A wooden rotor blade is held by one bolt, and the wood alone would crush round it. Design the reinforcement for one face of the root; each blade takes two.

From the bolt's axis, toward the tip: the wood is planed flat, 4 mm thick, from its end at −10 mm to +21 mm. It extends at least 8 mm to each side of the bolt's line at −4 mm, and 3 mm at its end. Toward the nose the flat itself stops 6.1 mm from that line, where the blade grows thinner than 4 mm. The root goes into a fork 6.1 mm wide. A bush 4.4 mm across passes through everything at the bolt, and a 2 mm locating pin at +16 mm.

The blade pulls outward with 330 N, shared by both faces, and the film that covers the blade later should lie smooth. Make 480 a year.

Two faces share a 6.1 mm fork with 4 mm of wood, so each cuff can be 1 mm thick. That leaves only 0.1 mm for two layers of glue and two of film; at some 0.05 mm each, the root would come out 0.1 mm too thick. So before the film goes on, the cuffs are sanded, where they enter the fork, until the root measures 5.95 mm. Two layers of film bring it to 6.05 mm, and it slides in. Glass-epoxy sheet is strong at that thickness and bonds well with epoxy. It is drilled and routed, many to a sheet, with no tooling.

The shape spreads the load into the wood. The cuff is about 15.5 mm wide near the bolt and tapers to a 7.5 mm round end at +19.75 mm, inside the flat. That gives some 290 mm² of bond: 165/290 = 0.6 MPa. About 10 mm² of it hangs past the flat on the nose side, over a wedge up to 0.4 mm deep, which is filled with epoxy as the cuff is bonded; the other 280 mm² alone still see 0.6 MPa.

Beside the bush, 9.8 mm of width remains, and the sanding leaves some 0.92 mm of thickness, so the sheet sees 165/(9.8 × 0.92) = 18 MPa. The bush's hole is 4.5 mm, which leaves room for glue, and the pin's is 2.1 mm. The root corners are rounded to 3 mm and stay inside the wood's outline. The cuff's square edge stands 1 mm above the flat, and the film would bridge it. So where the wood runs on beyond the cuff, a slope of epoxy some 3 mm wide is laid along the edge and sanded before the film goes on. The program draws the cuff as it is cut from the sheet, 1 mm thick throughout and with a square edge; the sanding and the epoxy follow on the blade.

The part in FreeCAD (millimetres):

```python
"""Root cuff. Black glass-epoxy, bonded to the bare wood with epoxy and pinned flush: it takes the blade's pull to the bush."""

import math
import FreeCAD as App
import Part
from FreeCAD import Vector

PIN_D = 2
CUFF_T = 1  # as cut; on the blade it is sanded where it enters the fork, until the root measures 5.95, and epoxy slopes down from its edge
CUFF_PIN = 16
CUFF_END_D = 7.5
CUFF_PIN_HOLE, CUFF_ROOT = PIN_D + 0.1, [(-4, 8), (-9, 3)]
BLADE_BUSH_HOLE = 4.5


def polar(radius, degrees):
    return radius * math.cos(math.radians(degrees)), radius * math.sin(math.radians(degrees))


x, y = polar(CUFF_END_D / 2, 78)
half = [(CUFF_PIN + x, y), *CUFF_ROOT]
points = [Vector(px, py, 0) for px, py in half + [(px, -py) for px, py in half[::-1]]]
sides = Part.makePolygon(points)
end = Part.Arc(points[-1], Vector(CUFF_PIN + CUFF_END_D / 2, 0, 0), points[0]).toShape()
plan = Part.Face(Part.Wire(sides.Edges + [end]))

cuff = plan.extrude(Vector(0, 0, CUFF_T))
corners = [e for e in cuff.Edges if e.BoundBox.ZLength > CUFF_T / 2 and e.CenterOfMass.x < 0]
cuff = cuff.makeFillet(3, corners)
cuff = cuff.cut(Part.makeCylinder(BLADE_BUSH_HOLE / 2, CUFF_T + 2, Vector(0, 0, -1)))
cuff = cuff.cut(Part.makeCylinder(CUFF_PIN_HOLE / 2, CUFF_T + 2, Vector(CUFF_PIN, 0, -1)))

result = cuff
Part.show(result)
```
